In an exoskeleton joint, eight M5 cap screws pull the thin steel cup of a gear set onto its hub. At 8.5 kN each they carry 92 N m by friction. What is wanted is the part under their heads, which spreads that force over the cup's boss: 32 mm outside, 16 mm bore, 4.3 mm thick, with its screws on a 24 mm circle. From the hub's side, a pilot already fills the bore for 3 mm. A sensor rod of 2.96 mm passes through the middle and turns with the cup. The end of a fast shaft lies 14 mm above the boss, so part and screw heads must stay below that. It runs in grease, and 120 are made a year.

Under each head the pressure is 8.5 kN on a ring of 5.5 to 8.03 mm, the least that a standard head bears on. The disc's chamfered edge takes a little of that ring and leaves 26 mm²: about 325 MPa. That is too much for 6061, whose tensile strength is about 310 MPa. Stainless 303 has about twice its tensile strength and hardens as it is pressed; it also turns freely and needs no coating in the grease.

It is a disc of 32 mm, the size of the boss, and 3 mm thick. With the 5 mm screw heads it stands 8 mm high and leaves 6 mm to the shaft.

A collar of 15.9 mm, 1 mm long, drops into the boss's bore and centres the disc while the screws are started. It ends 0.3 mm short of the hub's pilot, so the force goes to the boss alone. The holes are 5.5 mm and leave 1.25 mm of rim.

The 5 mm bore clears the rod by 1 mm all round. The disc is turned and parted off, then drilled.

The model, in FreeCAD:

```python
"""Cup clamp. Its z runs from the hub toward the fast shaft; the boss's face, on which the disc lies, is at CLAMP_Z, 31.3 mm."""

import math
import FreeCAD as App
import Part
from FreeCAD import Vector

CLEAR = {2.5: 2.7, 3: 3.4, 4: 4.5, 5: 5.5, 6: 6.6, 8: 9}
LEAD_IN = 0.5
RING_Z = 27
HUB_SCREWS = 8
CUP_Z = RING_Z
BOSS_D = 32
BOSS_T = 4.3
BOSS_BORE = 16
BOSS_PCD = 24
CLAMP_T = 3


def polar(radius, angle):
    return radius * math.cos(math.radians(angle)), radius * math.sin(math.radians(angle))


def circle_of(diameter, angles):
    return [polar(diameter / 2, a) for a in angles]


def evenly(count, start=0):
    return [start + 360 * k / count for k in range(count)]


CUP_SCREW_AT = circle_of(BOSS_PCD, evenly(HUB_SCREWS))


def broken(corners):
    """A turned section from (diameter, z) or (diameter, z, chamfer) corners, as (radius, z) points."""
    points = [Vector(c[0] / 2, c[1], 0) for c in corners]
    section = []
    for k, (corner, point) in enumerate(zip(corners, points)):
        if len(corner) == 3:
            section += [point + (other - point).normalize() * corner[2] for other in (points[k - 1], points[(k + 1) % len(points)])]
        else:
            section.append(point)
    return [(p.x, p.y) for p in section]


def section_of(corners):
    points = [Vector(r, 0, z) for r, z in broken(corners)]
    return Part.Face(Part.makePolygon(points + points[:1]))


CLAMP_Z = CUP_Z + BOSS_T
CLAMP_BORE = 5
CUP_CLAMP = [(CLAMP_BORE, CLAMP_Z - 1), (BOSS_BORE - 0.1, CLAMP_Z - 1, 0.3), (BOSS_BORE - 0.1, CLAMP_Z), (BOSS_D, CLAMP_Z, LEAD_IN), (BOSS_D, CLAMP_Z + CLAMP_T, 0.3), (CLAMP_BORE, CLAMP_Z + CLAMP_T)]

clamp = section_of(CUP_CLAMP).revolve(Vector(0, 0, 0), Vector(0, 0, 1), 360)
holes = [Part.makeCylinder(CLEAR[5] / 2, CLAMP_T + 2, Vector(x, y, CLAMP_Z - 1)) for x, y in CUP_SCREW_AT]
clamp = clamp.cut(holes)

result = clamp
Part.show(result)
```
